A raised red shield decorates the front of a toy robot's white thigh. The thigh is two ABS shells that must still come apart for repair, and the shield lies right across their seam. This part belongs to the outer shell of the right thigh.

Heights are from the hip axis, widths outward from the leg's middle.

- The seam leans: it is 4.2 mm inward at a height of -35 mm and 0.7 mm inward at -67 mm.
- The thigh's front is faceted and gently curved.
- Each shell has half-round notches on the seam for a 3 mm peg, at -42 and -58 mm.
- The boot's trim begins at -85 mm, and the thigh swings over it.
- The red must not wear off, and the edges meet children's fingers.
- 100,000 a year.

A one-piece shield would lock the shells together, so I divide it on the seam and make this half stay with the outer shell. The parting face follows the seam's lean and has 1 degree of draft, so it stands 0.12 mm short of the seam at the back and up to 0.2 mm at the front. A line of 0.3 to 0.4 mm shows between the two halves, which still look like one plate.

It is moulded in ABS that is red right through, so wear can't take the colour off, and it takes the same cement as the shell. The back copies the thigh's surface with 0.1 mm left for the cement, and the front stands 2.5 mm proud. The outline runs from -35 to -67 mm and tapers downward, well clear of the boot's trim.

Two half-round pegs drop into the shell's notches and place the plate while the cement sets. A groove 1.3 mm wide and 0.5 mm deep crosses it near the top, as decoration. The side faces have 2 degrees of draft.

Children's fingers meet the front's outer edge, and a sharp one could scratch them, so it has a 0.5 mm radius along the top, side and bottom. I ask the designer of the inner half for the same radius, so that the two still look like one plate.

CAD program (build123d, mm):

```python
"""Right thigh plate outer."""

from functools import cache
from math import atan2, cos, hypot, radians, tan
from build123d import *

THIGH = 73
DRAFT = 1  # degrees, where a call gives no other
LEAN = 0.035  # of the skins at their seams: 2 degrees
SEAM = 0.02  # gap between this half and its parting plane
CEMENT = 0.1  # bond line under the trim
THIGH_ROWS = [(-73, -29, 19, 23, 25, 19, 11, 17, 8), (-56, -26.5, 20, 24, 23, 15, 11, 16, 9), (-40, -25.5, 22, 24, 26, 15, 11, 15, 11),
              (-27, -25.5, 23, 25.5, 29.5, 17, 11, 15, 12), (-14, -24.5, 23, 23, 29, 16, 10, 14, 11), (0, -22, 21, 18, 27, 13, 7, 12, 7),
              (11, -15.5, 15, 15, 23, 11, 5, 11, 5), (16, -7, 7, 12, 17, 9, 2.5, 9, 2.5)]
THIGH_RAKE = 0.11  # the thigh's seam leans inward toward the hip
X, Y, Z = Vector(1, 0, 0), Vector(0, 1, 0), Vector(0, 0, 1)
FRONT = Plane.XZ
CUT = Mode.SUBTRACT
BOTH = (1, -1)


def ring(at, way, *profile):
    """A closed profile of (diameter, height), revolved about the line from at along way."""
    face = Face(Wire.make_polygon([(d / 2, 0, h) for d, h in profile]))
    return Solid.revolve(face, 360, Axis.Z).moved(Plane(at, z_dir=way).location)


def turned(at, way, *profile):
    return ring(at, way, (0, profile[0][1]), *profile, (0, profile[-1][1]))


def outline(corners, inset=0, height=0):
    """A closed line through corners (u, v) or (u, v, radius), set in by inset."""
    points = [Vector(c[0], c[1], height) for c in corners]
    hand = 1 if sum(a.cross(b).Z for a, b in zip(points, points[1:] + points[:1])) > 0 else -1
    bends = []
    for k, p in enumerate(points):
        come, go = (p - points[k - 1]).normalized(), (points[(k + 1) % len(points)] - p).normalized()
        turn = atan2(come.cross(go).Z, come.dot(go))
        p += Z.cross(come + go) * (hand * inset / (1 + come.dot(go)))
        if len(corners[k]) > 2 and corners[k][2]:
            r = max(corners[k][2] - inset * hand * (1 if turn > 0 else -1), 0.2)
            run = r * tan(abs(turn) / 2)
            bends.append((p - come * run, p + (go - come).normalized() * (r / cos(turn / 2) - r), p + go * run))
        else:
            bends.append((p,))
    edges = []
    for bend, following in zip(bends, bends[1:] + bends[:1]):
        if len(bend) > 1:
            edges.append(Edge.make_three_point_arc(*bend))
        edges.append(Edge.make_line(bend[-1], following[0]))
    return Wire(edges)


def stepped(plane, corners, *levels):
    """A loft of one outline through levels of (height, inset)."""
    return Solid.make_loft([outline(corners, inset, h) for h, inset in levels], ruled=True).moved(plane.location)


def prism(plane, corners, start, end, draft=DRAFT, inset=0):
    """An outline extruded from start to end, narrowing by its draft."""
    return stepped(plane, corners, (start, inset), (end, inset + abs(end - start) * tan(radians(draft))))


def oblong(u0, u1, v0, v1, r=0):
    return [(u0, v0, r), (u1, v0, r), (u1, v1, r), (u0, v1, r)]


def brick(x0, x1, y0, y1, z0, z1):
    return Solid.make_box(abs(x1 - x0), abs(y1 - y0), abs(z1 - z0), Plane((min(x0, x1), min(y0, y1), min(z0, z1))))


def behind(way, at=(0, 0, 0), gap=SEAM):
    """All that lies behind a parting, for the half that faces along way."""
    plane = Plane(Vector(at) + way.normalized() * gap, z_dir=way)
    return brick(-200, 200, -200, 200, -100, 0).moved(plane.location)


def hollow(outside, inside):
    with BuildPart() as shell:
        add(outside)
        add(inside, mode=CUT)
    return shell.part


def faceted(row, sag=(2, 2), crown=1, bulge=0.06, lean=LEAN):
    """Half a section for each side of the seam: a flat, a bevel, a crowned flank, a bevel and a flat. Every second point is an arc's handle."""
    place, v0, v1, low, high, flat0, bevel0, flat1, bevel1, droop = (*row, 0)[:10]
    sides = []
    for way, depth in ((1, high), (-1, low)):
        share = depth / ((low + high) / 2)
        f0, f1, w = flat0 * share, flat1 * share, depth - crown
        swell = lambda a, b, s: ((a[0] + b[0]) / 2 + s * bulge * (b[1] - a[1]), (a[1] + b[1]) / 2 - s * bulge * (b[0] - a[0]))
        a, b, c, d = (f0, v0 + sag[0]), (w, v0 + bevel0), (w, v1 - bevel1), (f1, v1 - sag[1])
        points = [(0, v0), (0.6 * f0, v0 + 0.6 * f0 * lean), a, swell(a, b, 1), b, (w + 2 * crown, (b[1] + c[1]) / 2), c, swell(c, d, 1), d,
                  (0.6 * f1, v1 - 0.6 * f1 * lean), (0, v1)]
        sides.append([Vector(way * u, v, place - 2 * droop * (k == 5 and way < 0)) for k, (u, v) in enumerate(points)])
    return sides[0][:-1] + sides[1][:0:-1], 2


def eased(rows, creases):
    """The rows with two handle rows between each pair, on curves that never overshoot and that break at the creases."""
    size = max(map(len, rows))
    rows = [(*r, *[0] * (size - len(r))) for r in rows]
    steps = [hypot(b[0] - a[0], max(abs(q - p) for p, q in zip(a[1:5], b[1:5]))) for a, b in zip(rows, rows[1:])]
    rates = [[(q - p) / h for p, q in zip(a, b)] for a, b, h in zip(rows, rows[1:], steps)]

    def slope(k, span):
        if k in (0, len(rows) - 1) or rows[k][0] in creases:
            other = 2 * span + 1 - k
            return rates[span] if other in (0, len(rows) - 1) or rows[other][0] in creases else [1.5 * r - s / 2 for r, s in zip(rates[span], slope(other, span))]
        return [(p + q) / 2 if i == 0 else 2 * p * q / (p + q) if p * q > 0 else 0 for i, (p, q) in enumerate(zip(rates[k - 1], rates[k]))]

    out = [rows[0]]
    for k, h in enumerate(steps):
        out += [[v + s * h / 3 for v, s in zip(rows[k], slope(k, k))], [v - s * h / 3 for v, s in zip(rows[k + 1], slope(k + 1, k))], rows[k + 1]]
    return out


def skin(rows, section, wall=0, axes="xyz", creases=(), ends=(LEAN, LEAN), rake=(0, 0), **shape):
    """A solid lofted through the rows, less wall all round. axes: those of the pull, the seam and the loft.
    ends: how each end falls away from the seam; rake: the seam's slope, and the place where it crosses the axis."""
    cuts = [section(r, **shape) for r in eased(rows, creases)]
    net, arc = [c[0] for c in cuts], cuts[0][1]
    n, m = len(net), len(net[0])
    for i in range(3):
        net[i] = [p + Z * (abs(p.X) * ends[0] * (1 - i / 3)) for p in net[i]]
        net[-1 - i] = [p - Z * (abs(p.X) * ends[1] * (1 - i / 3)) for p in net[-1 - i]]

    def set_in(i, j):
        p, normals = net[i][j], []
        for di in (d for d in BOTH if 0 <= i + d < n):
            normals += [((net[i + di][j] - p).cross(net[i][(j + dj) % m] - p) * (di * dj)).normalized() for dj in BOTH]
        end = 0 if i == 0 else 1 if i == n - 1 else None
        if end is not None:
            normals += [Vector(-ends[end] * (p.X > 0 or -(p.X < 0)), 0, 1 - 2 * end).normalized()] * 2
        mean = sum(normals, Vector()).normalized()
        a, b, c = (sum((v * v.dot(e) for v in normals), e * 0.02) for e in (X, Y, Z))
        aim = (sum(normals, Vector()) + mean * 0.02) * wall
        q = p + Vector(aim.dot(b.cross(c)), aim.dot(c.cross(a)), aim.dot(a.cross(b))) / a.dot(b.cross(c))
        u = 0 if any(ends) and j in (0, m // 2) else q.X
        return Vector(u, q.Y, q.Z if end is None else rows[-end][0] + (1 - 2 * end) * (wall * hypot(1, ends[end]) + abs(u) * ends[end]))

    net = [[set_in(i, j) for j in range(m)] for i in range(n)] if wall else net
    net = [[Vector(*((p.X - rake[0] * (p.Z - rake[1]), p.Y, p.Z)[axes.index(e)] for e in "xyz")) for p in row + row[:1]] for row in net]
    faces = [Face.make_bezier_surface([row[j:j + arc + 1] for row in net[i:i + 4]]) for i in range(0, n - 1, 3) for j in range(0, m, arc)]
    for row, fall in zip((net[0], net[-1]), ends):
        edges = [Edge.make_bezier(*row[j:j + arc + 1]) for j in range(0, m, arc)]
        ridge, half = Edge.make_line(row[0], row[m // 2]), len(edges) // 2
        faces += [Face(Wire([*part, ridge])) for part in (edges[:half], edges[half:])] if fall else [Face(Wire(edges))]
    return Solid(Shell(faces)).fix()


@cache
def thigh_skin(wall=0):
    return skin(THIGH_ROWS, faceted, wall, creases=(-27,), rake=(THIGH_RAKE, -THIGH), sag=(1.5, 1.5), crown=0.6)


THIGH_PEGS = (-42, -58)
THIGH_PLATE = [(-14.5, -35, 1), (-6.5, -67, 5), (5.5, -67, 5), (10.5, -35, 1)]
TRIM_PEG, THIGH_GROOVE = 3, -39
PLATE_EDGE = 0.5  # radius of the front's outer edge, which children's fingers meet


def trim(form, region, proud, pegs, way):
    """A raised plate with pegs that enter the seam along way."""
    with BuildPart() as outside:
        add(form(-proud) & region)
    with BuildPart() as inside:
        add(form(-CEMENT))
        add([turned(p, way, (TRIM_PEG, -8), (TRIM_PEG - 0.3, 0), (TRIM_PEG - 0.9, 0.3)) for p in pegs], mode=CUT)
    return outside.part, inside.part


def halved(forms, way, at):
    """The part of a plate on one side of its limb's seam. Each part is cemented to its own shell, so that the limb still opens."""
    with BuildPart() as outside:
        add(forms[0])
        add(behind(way, at), mode=CUT)
    return outside.part, forms[1]


@cache
def thigh_plate(s):
    pegs = [(-THIGH_RAKE * (z + THIGH), y, z) for z, y in zip(THIGH_PEGS, (-23.5, -24.5))]
    forms = trim(thigh_skin, prism(FRONT, THIGH_PLATE, 15, 36, 2, -0.4), 2.5, pegs, Y)
    half, inside = halved(forms, Vector(s, LEAN / 2, s * THIGH_RAKE), (0, -20, -THIGH))
    with BuildPart() as outside:
        add(half)
        walls = [f for f in outside.faces() if abs(f.normal_at().Y) < 0.1 and s * f.normal_at().X > -0.5]  # top, side and bottom, without the parting face
        fillet([e for f in walls for e in f.edges() if e.center().Y < -25], PLATE_EDGE)  # their front edges, before the groove crosses them
    groove = prism(FRONT, oblong(-20, 20, THIGH_GROOVE - 0.5, THIGH_GROOVE + 0.5), 24, 30, -2) - thigh_skin(-2)
    return outside.part - groove, inside


@cache
def make_left_thigh_plate_outer():
    return hollow(*thigh_plate(1))


piece = make_left_thigh_plate_outer()

with BuildPart() as other:
    add(mirror(piece, Plane.YZ, mode=Mode.PRIVATE))

result = other.part
```
